- Outer skin for the right side of an equipment cabinet on a mobile robot, taken off for service.
- Datum: machine centre on the floor, x to the rear, z up.
- Cabinet outline: 480 mm wide, corners of 45 mm radius. Rear face upright at x = 398. Front face at x = -398 at z = 352, leaning back 3.5 degrees.
- A cover ends below at z = 352 and a lid starts above at z = 594; neither may be touched.
- End panels, 170 mm wide, stand in the middle of each end, 2 mm behind the outline. Each has M4 nuts at y = 74, at 30, 120 and 210 mm up from z = 352.
- Inside, two angles of 25 x 25 x 2, 660 long, are bonded to the side wall and come off with it, one along its foot and one under the lid. The lower has a 4.5 mm hole for an M4 screw and lock nut at x = 0, z = 380.
- Equipment reaches out to y = 208. 50 a year.

One sheet can cover the side and wrap both corners, which leaves no seam at the edges people touch. I use 2 mm 5052-H32: the end panels stand 2 behind the outline, so the skin lies flush on them, and this alloy rolls to a 43 mm inner radius without cracking.

The sheet runs from y = 63 at the front, round the side at y = 240, to y = 63 at the rear. It laps each panel by 22, with three 5 mm holes at each end over the M4 nuts. The front corner is rolled along a line that leans 3.5 degrees with the front face, so the blank is laser cut with its front flap turned up by 3.5 degrees: the end slants, and the top and bottom edges curve up through the corner and run on at that angle. With those edges straight, the flap's end would come out nearly 10 low and run into the cover; turned up sharply where the corner begins, the flap would come out 2.7 high and run into the lid.

The height is 241.2, which leaves 0.4 to the cover below and to the lid above. The 5 mm holes let the sheet drop 0.5 on its M4 screws, so it is held up lightly against 0.4 shims under the lid's edge while the screws are tightened, and the shims are then drawn out. The lid is on by then; the cover below may follow later. A flat this long would drum on its own, so the two bonded angles stiffen it. A seventh hole at z = 380 takes a screw that backs up the bond of the lower one.

The model, in OpenSCAD:

```openscad
// Right cabinet side.

$fn = 180;
eps = 0.01;

BASE_H = 352;
CAB_L = 796;
CAB_R = 45;
CAB_LEAN = 3.5;
CAB_W = 480;
CAB_T = 2;
LID_Z = 594;
COVER_GAP = 0.4;
PANEL_W = 170;
PANEL_LAP = 22;
PANEL_SCREWS = [30, 120, 210];
SIDE_SCREW_Z = 380;
SCREW_D = 5;

// Wall frames: x points into the cabinet, z runs up the wall.
module front_wall() {
    translate([-CAB_L / 2, 0, BASE_H]) rotate([0, CAB_LEAN, 0]) children();
}

module rear_wall() {
    translate([CAB_L / 2, 0, BASE_H]) mirror([1, 0, 0]) children();
}

// Plan of the room behind one wall, with its rounded outer corner.
module wall_plan(inset, over) {
    low = PANEL_W / 2 - PANEL_LAP - over;
    hull() {
        translate([CAB_R, CAB_W / 2 - CAB_R]) circle(r = CAB_R - inset);
        translate([inset, low]) square([CAB_L, CAB_R]);
        translate([CAB_L, low]) square([CAB_R, CAB_W / 2 - inset - low]);
    }
}

// The room that one side wraps; over extends its open faces.
module cabinet_block(inset, over = 0) {
    intersection() {
        front_wall()
            translate([0, 0, -CAB_R])
                linear_extrude(height = LID_Z - BASE_H + 3 * CAB_R)
                    wall_plan(inset, over);
        rear_wall()
            translate([0, 0, COVER_GAP - over])
                linear_extrude(height = LID_Z - BASE_H - 2 * COVER_GAP + 2 * over)
                    wall_plan(inset, over);
    }
}

module screw_hole() {
    translate([0, 0, -CAB_T - eps]) cylinder(d = SCREW_D, h = CAB_T + 2 * eps);
}

module panel_screws() {
    for (up = PANEL_SCREWS)
        translate([0, (PANEL_W - PANEL_LAP) / 2, up]) rotate([0, -90, 0]) screw_hole();
}

module right_cabinet_side() {
    difference() {
        cabinet_block(0);
        cabinet_block(CAB_T, eps);
        front_wall() panel_screws();
        rear_wall() panel_screws();
        translate([0, CAB_W / 2, SIDE_SCREW_Z]) rotate([-90, 0, 0]) screw_hole();
    }
}

right_cabinet_side();
```
